Ten of these joints lie where a spherical tube cage parts into two halves, so that crews can reach the machine inside.

Requirements:
- Three carbon tubes, 4 mm outside, meet at one point at 120°, 120° and 108°. Each dips 11.6° inward from the sphere's surface, and ends 5 mm from the point.
- Two tubes stay for good. The third lies opposite the 108° gap and must come out and go back many times.
- The third tube has an M2 stud fixed in its bore, which stands 13 mm out of its end.
- The stud takes a locknut 4 mm across flats and 2.2 mm high. The crew's nut driver is 6.9 mm across.
- Load: about 40 N inward on the joint.
- 50 a year, for dry indoor use.

The third tube has to be held firmly, yet let go. Its socket is 4.1 mm wide and 12 mm deep, but stays free of adhesive. A 2.2 mm hole runs on from the socket's floor through the centre, and the stud passes it to a nut in the gap between the other two arms.

The gap's 6 mm fillet is curved, so a flat seat is cut into it 5 mm beyond the centre. The nut then ends at 7.2 mm and the stud at 8 mm, so the nut's whole height is on thread. A 7 mm wide relief round the seat, open to the outside of the cage, lets in the 6.9 mm driver.

The other two tubes are bonded in sockets of the same size. The part is milled from 6061-T6, with one extra set-up along the stud's axis for the seat and relief.

The part in build123d (millimetres):

```python
"""Waist node. A node whose first socket is not bonded: its strut's stud passes the floor, to a nut in the crotch."""

from math import acos, asin, cos, degrees, radians, sin, sqrt
from build123d import *

M2_CLEAR = 2.2
EDGE = 177.5
CAGE_R = EDGE * sqrt(58 + 18 * sqrt(5)) / 4
STRUT_D = 4
STRUT_GAP = 5
SOCKET_D = STRUT_D + 0.1  # blind: the strut bottoms STRUT_GAP from the node's centre, which sets the edge
WAIST_SEAT = 5
WAIST_SEAT_D = 5.5
WAIST_RELIEF, WAIST_RELIEF_D = WAIST_SEAT + 0.4, 7  # room for a nut driver round each nut
SLEEVE_D, SLEEVE_END = 6, 17
NODE_ARM, NODE_CROTCH, NODE_SHOULDER = 7, 6, 7.5
NODE_TOP, NODE_UNDER = 3.8, 5
NODE_DIP = degrees(asin(EDGE / (2 * CAGE_R)))
NODE_SPREAD = degrees(acos((cos(radians(120)) - sin(radians(NODE_DIP)) ** 2) / cos(radians(NODE_DIP)) ** 2))
NODE_ARMS = (0, NODE_SPREAD, -NODE_SPREAD)
UP = (Align.CENTER, Align.CENTER, Align.MIN)


def polar(r, turn, z=0):
    return Vector(r * cos(radians(turn)), r * sin(radians(turn)), z)


def arm_plane(turn, dip, out=0):
    """The plane square to a node's arm, so far out along it."""
    way = polar(cos(radians(dip)), turn, -sin(radians(dip)))
    return Plane(way * out, x_dir=polar(1, turn + 90), z_dir=way)


def within(sketch, low, high):
    """The sketch's corners that lie between two radii."""
    return [v for v in sketch.vertices() if low < Vector(v).length < high]


def node_outline(reach):
    with BuildSketch() as plan:
        for turn in NODE_ARMS:
            Rectangle(reach, NODE_ARM, rotation=turn, align=(Align.MIN, Align.CENTER))
        fillet(within(plan, 0, NODE_ARM), NODE_CROTCH)
    return plan.sketch


def make_node():
    with BuildPart() as node:
        with BuildSketch(Plane.XY.offset(-NODE_UNDER)):
            add(node_outline(SLEEVE_END))
        extrude(amount=NODE_UNDER + NODE_TOP)
        for turn in NODE_ARMS:
            split(bisect_by=arm_plane(turn, NODE_DIP, NODE_SHOULDER), keep=Keep.BOTTOM)
        for turn in NODE_ARMS:
            with BuildSketch(arm_plane(turn, NODE_DIP, NODE_SHOULDER)):
                Circle(SLEEVE_D / 2)
            extrude(amount=SLEEVE_END - NODE_SHOULDER)
        for turn in NODE_ARMS:
            with BuildSketch(arm_plane(turn, NODE_DIP, STRUT_GAP)):
                Circle(SOCKET_D / 2)
            extrude(amount=SLEEVE_END, mode=Mode.SUBTRACT)
    return node.part


with BuildPart() as node:
    add(make_node())
    for floor, d in ((WAIST_RELIEF, WAIST_RELIEF_D), (WAIST_SEAT, WAIST_SEAT_D)):
        with BuildSketch(arm_plane(0, NODE_DIP, -floor)), Locations((0, d / 2)):
            SlotCenterToCenter(d, d, rotation=90)
        extrude(amount=-floor, mode=Mode.SUBTRACT)
    with Locations(arm_plane(0, NODE_DIP, -WAIST_SEAT)):
        Cylinder(M2_CLEAR / 2, SLEEVE_END, align=UP, mode=Mode.SUBTRACT)

result = node.part
```
